A motor's angle sensor is turned by hand until it reads zero and must then stay at that angle for years of vibration and heat. Its round body, 52.4 mm across, steps down to a 48 mm neck, and the step stands 0.4 mm above the flat end of the aluminium tower that it sits in; the tower offers three M4 threads on a 64 mm circle, the first at 30 degrees. Design what holds the body down, 6,000 a year, leaving it free to turn until the screws are tight.

Ears on the sensor would limit how far it can be turned, so I use a plain ring that grips the step all the way round. It fits at any angle.

The bore is 48.5 mm, which clears the neck and leaves a land almost 2 mm wide on the step. The outside is 76 mm, enough to surround the three 4.5 mm screw holes.

The step stands 0.4 mm proud, so the screws pull the ring down past it and dish it. That stored deflection keeps pressing when parts settle or warm up. Mild steel might take a set when bent so far over the 6 mm or so between land and screw, so the ring is spring steel, 2 mm thick. A flat ring with three holes is a simple stamping, and it is blackened against rust.

The model, in CadQuery:

```python
"""Resolver clamp. A spring ring, dished by its screws onto the tower: it holds the resolver's stator at electrical zero."""

import cadquery as cq

CLEAR = {3: 3.4, 4: 4.5, 5: 5.5, 8: 9}
CLAMP_D, CLAMP_BORE, CLAMP_T, CLAMP_CIRCLE, CLAMP_START = 76, 48.5, 2, 64, 30

result = (
    cq.Workplane("XY")
    .circle(CLAMP_D / 2)
    .circle(CLAMP_BORE / 2)
    .polarArray(CLAMP_CIRCLE / 2, CLAMP_START, 360, 3)
    .circle(CLEAR[4] / 2)
    .extrude(CLAMP_T)
)
```
